Condensate from a cabinet cooler's evaporator must be caught and led away. Datum: x from the middle, y back from the front face, z from the underside; mm.

- Rests on a mat at z 380
- Cold parts above: x -233 to 227.5, y 16.7 to 81.3, fins from z 386 up; air leaves the fins forward at 2 m/s and carries drops
- Front cover: inner face y 1.2, slots from z 404 up. Rear rails: front face y 88
- A rubber lip, stuck on the outside of the pan's front wall, presses on the cover just under the slots and leads drops back into the pan
- Goes in from the front through an opening x ±243.5, z 379 to 444
- Drain pipe 12 outside at (160, 70); overflow pipe 12 at (228, 70), mouth at z 387
- Pipe collars: 22 outside at (-225, 70.65), 12 at (-225, 27.35)
- Held by M4 screws from the front at x -197 and 219, z 393
- Always wet; watertight
- 2,000 a year

The pan has to lie under everything cold and still pass the opening, so it is 484 mm wide, 1.5 mm less at each end. Its front wall stands at y 6, which leaves 9.5 mm inside the wall ahead of the fins for drops that the air carries along. Drops that fly further hit the cover and run down it; the rubber lip bridges the 4.8 mm between wall and cover and leads them back over the rim. The back rests against the rails.

The walls are 20 mm high. The rim at z 400 stays below the cover's slots and is 13 mm above the overflow, which holds the water to 6 mm deep.

I fold it from 1.2 mm galvanised sheet, laser cut. The walls run on 1 mm past their bends, so they almost meet at the corners, which are welded tight. Powder coat then covers sheet and welds.

Drain, overflow and collars are welded into holes 0.2 mm larger than themselves, 12.2 and 22.2 mm. Holes of their own diameter would leave no play, and a pipe at full size wouldn't go in. The 5.5 mm screw holes leave play for lining up.

CAD program (build123d, mm):

```python
"""Drain pan. It lies under the coil and all its cold pipes, and reaches forward into the cover, for the drops that the air takes along.
Its corners are welded tight before coating; the beads are not drawn"""

from math import radians, sin
from build123d import *

SHEET = 1.2  # every bend has an inside radius of one thickness
CORNER_EAR = 1
SPIGOT_PLAY = 0.2  # lets pipes and collars into their holes for welding
M4_LOOSE = 5.5
OUTLET_Z = 536
SHELF_Z = 375
LINING_T = 5
TUBE_PITCH = 25
ROW_PITCH = TUBE_PITCH * sin(radians(60))
COIL_X = (-186, 208)  # between the end plates
HEADER_X = -225
EVAP_Y, EVAP_ROWS, EVAP_TUBES = 49, 3, 12
EVAP_Z = (OUTLET_Z - EVAP_TUBES * TUBE_PITCH / 2, OUTLET_Z + EVAP_TUBES * TUBE_PITCH / 2)
EVAP_BACK = 88
EVAP_SCREW_XS = (COIL_X[0] - 11, COIL_X[1] + 11)
PAN_REACH = 242
PAN_FRONT = 6
PAN_Z = SHELF_Z + LINING_T
PAN_H = 20
PAN_SCREW_Z = PAN_Z + 13
UPSTAND_DS = (22, 12)
DRAIN = (160, 70)
DRAIN_D = 12
OVERFLOW = (228, DRAIN[1])


def facing(y):
    """The plane at y as seen from the front: x and z across it, its normal forward."""
    return Plane.XZ.offset(-y)


def level(z):
    return Plane.XY.offset(z)


def evap_tube(row, k):
    """y and z of tube k, counted upward, in a row, counted from the front. Rows are staggered by half a pitch."""
    return EVAP_Y + (row - (EVAP_ROWS - 1) / 2) * ROW_PITCH, EVAP_Z[0] + (k + 0.75 - row % 2 / 2) * TUBE_PITCH


EVAP_SPLIT = EVAP_TUBES // 2 - 1
EVAP_INLETS = [evap_tube(0, k) for k in (EVAP_SPLIT, EVAP_SPLIT + 1)]
EVAP_OUTLETS = [evap_tube(2, k) for k in (0, EVAP_TUBES - 1)]
SUCTION_RISER = (HEADER_X, EVAP_OUTLETS[0][0])
TAIL_RISER = (HEADER_X, EVAP_INLETS[0][0])


def flange(plane, edge, where, length, span, t=SHEET, ear=0):
    """A square bend and its leg at an edge (left, right, low, high) of a sheet that lies on the plane.
    where: the leg's outer face; length: outside, negative against the normal; ear: how far the leg overhangs its bend."""
    way, along = (plane.x_dir, plane.y_dir) if edge in ("left", "right") else (plane.y_dir, plane.x_dir)
    out = way * (1 if edge in ("right", "high") else -1)
    rise = plane.z_dir * (1 if length > 0 else -1)
    centre = plane.origin + way * where + along * sum(span) / 2 + plane.z_dir * t / 2 + rise * 1.5 * t - out * 2 * t
    section, half = Plane(centre, out, out.cross(rise)), (span[1] - span[0]) / 2
    with BuildPart() as part:
        with BuildSketch(section):
            Circle(2 * t)
            Circle(t, mode=Mode.SUBTRACT)
            Rectangle(3 * t, 3 * t, align=(Align.MIN, Align.MAX), mode=Mode.INTERSECT)
        extrude(amount=half, both=True)
        with BuildSketch(section), Locations((t, 0)):
            Rectangle(t, abs(length) - 2 * t, align=Align.MIN)
        extrude(amount=half + ear, both=True)
    return part.part


def panel(plane, u, v, t=SHEET, ear=0, openings=(), **flanges):
    """A sheet on the plane, u and v from outside to outside, with the outlines of its openings. Each flange is a length, or (length, from, to)."""
    flat_u = (u[0] + 2 * t * ("left" in flanges), u[1] - 2 * t * ("right" in flanges))
    flat_v = (v[0] + 2 * t * ("low" in flanges), v[1] - 2 * t * ("high" in flanges))
    edges = {"left": (u[0], flat_v), "right": (u[1], flat_v), "low": (v[0], flat_u), "high": (v[1], flat_u)}
    sizes = {edge: (size[0], size[1:]) if isinstance(size, tuple) else (size, edges[edge][1]) for edge, size in flanges.items()}
    with BuildSketch() as blank, Locations((flat_u[0], flat_v[0])):
        Rectangle(flat_u[1] - flat_u[0], flat_v[1] - flat_v[0], align=Align.MIN)
    with BuildPart() as part:
        extrude(plane * Face(blank.face().outer_wire(), openings), amount=t, dir=plane.z_dir, clean=False)
        if flanges:
            add([flange(plane, edge, edges[edge][0], *size, t, ear) for edge, size in sizes.items()], clean=not openings)
    return part.part


def pierce(plane, points, d, t=SHEET):
    """Cuts round holes through the sheet on the plane, in the piece that is being built."""
    with BuildSketch(plane) as holes, Locations(*points):
        Circle(d / 2)
    extrude(holes.sketch, amount=t, mode=Mode.SUBTRACT)


with BuildPart() as part:
    add(panel(level(PAN_Z), (-PAN_REACH, PAN_REACH), (PAN_FRONT, EVAP_BACK), ear=CORNER_EAR, left=PAN_H, right=PAN_H, low=PAN_H, high=PAN_H))
    pierce(level(PAN_Z), [DRAIN, OVERFLOW], DRAIN_D + SPIGOT_PLAY)
    for riser, d in zip((SUCTION_RISER, TAIL_RISER), UPSTAND_DS):
        pierce(level(PAN_Z), [riser], d + SPIGOT_PLAY)
    pierce(facing(PAN_FRONT + SHEET), [(x, PAN_SCREW_Z) for x in EVAP_SCREW_XS], M4_LOOSE)

result = part.part
```
